- Job: the table of a welded stand; a palletizing robot is bolted down on it.
- Datum: the robot's turning axis, at the table's upper face.
- Robot's foot: 650 mm square, with eight M20 bolts at (±250, ±274) and (±288, ±185), whose ends reach 20 mm below its sole. Two 16 mm locating pins stand at (302, -252) and (-302, 252).
- Frame below: 100 mm square tubes, 920 x 860 mm over their outsides, with a leg under each corner. The table is welded to them.
- Leads drop through the table anywhere within 190 mm of the axis.
- Load: up to 18,000 N m of overturning moment when the arm hits a stop.
- The foot needs a flat seat after welding, and one person must be able to bolt the robot down from above.
- Indoors, dusty. 300 a year.

The robot needs one flat face and eight strong threads. I cut the plate from S235, which welds to the tubes without preheating, and make it 920 x 860 mm to cover the frame.

Welding will pull it out of flat. So its top is faced, and the bolt and pin holes are drilled, only after the stand is welded. It finishes 23 mm thick. That takes the full 20 mm of bolt that reaches below the sole, so no nuts are needed. With 18,000 N m across the pattern, an outer bolt gets 18,000,000 x 274 / 437,200 = 11.3 kN, little for an M20 thread of that length.

The 400 mm opening leaves 10 mm round the leads. Both pin holes are reamed to 16 mm. Eight 6.6 mm tooling holes on a 464 mm circle are hidden under the robot's foot. The outer corners have the tubes' 10 mm radius.

The model, in CadQuery:

```python
"""Stand top. Z = 0 is its underside; the brief's datum, the finished upper face, lies at Z = 23."""

import cadquery as cq

STAND_WIDTH = 920
STAND_DEPTH = 860
TUBE_CORNER = 10
TABLE_THICK = 23
CLEAR = {3: 3.4, 4: 4.5, 5: 5.5, 6: 6.6, 8: 9, 10: 11, 12: 13.5, 16: 17.5, 20: 22}


def grid(x, y, centre=(0, 0)):
    return [(centre[0] + a, centre[1] + b) for a, b in ((x, y), (-x, y), (-x, -y), (x, -y))]


BASE_BOLTS = grid(250, 274) + grid(288, 185)
BASE_DOWEL = (16, 50)
BASE_DOWELS = [(302, -252), (-302, 252)]
TABLE_OPENING = 400

result = (
    cq.Workplane("XY")
    .box(STAND_WIDTH, STAND_DEPTH, TABLE_THICK, centered=(True, True, False))
    .edges("|Z")
    .fillet(TUBE_CORNER)
    .faces(">Z")
    .workplane(origin=(0, 0, TABLE_THICK))
    .tag("top")
    .hole(TABLE_OPENING)
    # under the base
    .workplaneFromTagged("top")
    .polarArray(232, 22.5, 360, 8)
    .hole(CLEAR[6])
    # threads are plain, at the major diameter
    .workplaneFromTagged("top")
    .pushPoints(BASE_BOLTS)
    .hole(20)
    .workplaneFromTagged("top")
    .pushPoints(BASE_DOWELS)
    .hole(BASE_DOWEL[0])
)
```
